- Closes an opening in the back of a robot's base and carries a small circuit board with a backup cell. It comes off for a new cell and for access to the cables behind.
- Datum: the base's centre plane and underside. The opening is 130 mm wide, from 132 to 196 mm high.
- M4 threads at 71 mm to each side, 136 and 192 mm high. A foam gasket lies between.
- Another panel ends at 126.5 mm, just below. The base's back is 157 mm wide at the top and ends at 210 mm.
- Board: 84 by 56 mm, centred at 164 mm height, with M3 holes 76 by 48 mm apart; it hangs 8 mm behind the panel's outer face.
- Mist and dust outside; hands touch the edges.
- 300 a year.

A flat plate does all of this. I laser-cut it from 2.28 mm 5052 sheet, which needs no tool and is soft enough for clinched standoffs.

It measures 154 by 80.5 mm. That laps the opening by 12 mm at the sides and top, enough for the gasket and the four 4.5 mm screw holes. The lower edge is at 127.5 mm, which leaves a 1 mm seam to the panel below, so either comes off without the other. The corners have a 4 mm radius. The laser leaves the rim square and sharp where hands touch it, so its edges are broken by 0.5 mm on both faces before the standoffs go in.

Four 4.2 mm holes, 76 by 48 mm apart, take 8 mm standoffs, which are pressed in from outside and reach inward. The board then comes out with the door, and the cell is changed in the hand rather than inside the base.

CAD program (build123d, mm):

```python
"""Battery door. x = 0 on the base's centre plane, y is the height above its underside; z = 0 on the gasket, and z points outward."""

from build123d import *

LEAD = 0.5  # the break on a cut edge that a hand meets
CLEAR = {3: 3.4, 4: 4.5, 5: 5.5, 6: 6.6, 8: 9}
PANEL_SHEET = 2.28
PORT_HALF = 65
PORT_LAP = 12
PORT_SEAM = 1
SOCKET_PORT, BATTERY_PORT = (48, 122), (132, 196)  # the opening below and this one: from y, to y
BOARD_HOLES = (76, 48)
BOARD_Z = 164
STANDOFF_D = 4.2


def outline(points, blend=0):
    with BuildSketch() as shape:
        with BuildLine():
            Polyline(*points, close=True)
        make_face()
        if blend:
            fillet(shape.vertices(), blend)
    return shape.sketch


def rounded(x0, x1, y0, y1, r):
    return outline([(x0, y0), (x1, y0), (x1, y1), (x0, y1)], r)


PORT_SCREWS = {port: [(s * (PORT_HALF + PORT_LAP / 2), z) for s in (-1, 1) for z in (port[0] + 4, port[1] - 4)] for port in (SOCKET_PORT, BATTERY_PORT)}
PORT_BAR = (SOCKET_PORT[1] + BATTERY_PORT[0]) / 2
BOARD_SCREWS = [(sx * BOARD_HOLES[0] / 2, sy * BOARD_HOLES[1] / 2) for sx in (-1, 1) for sy in (-1, 1)]
STANDOFFS = [(x, BOARD_Z + y) for x, y in BOARD_SCREWS]


def port_plate(port, low, high, *holes):
    with BuildPart() as plate:
        with BuildSketch():
            add(rounded(-PORT_HALF - PORT_LAP, PORT_HALF + PORT_LAP, low, high, 4))
            for spots, d in ((PORT_SCREWS[port], CLEAR[4]), *holes):
                with Locations(*spots):
                    Circle(d / 2, mode=Mode.SUBTRACT)
        extrude(amount=PANEL_SHEET)
        chamfer([e for face in plate.faces().filter_by(Plane.XY) for e in face.outer_wire().edges()], LEAD)
    return plate.part


result = port_plate(BATTERY_PORT, PORT_BAR + PORT_SEAM / 2, BATTERY_PORT[1] + PORT_LAP, (STANDOFFS, STANDOFF_D))
```
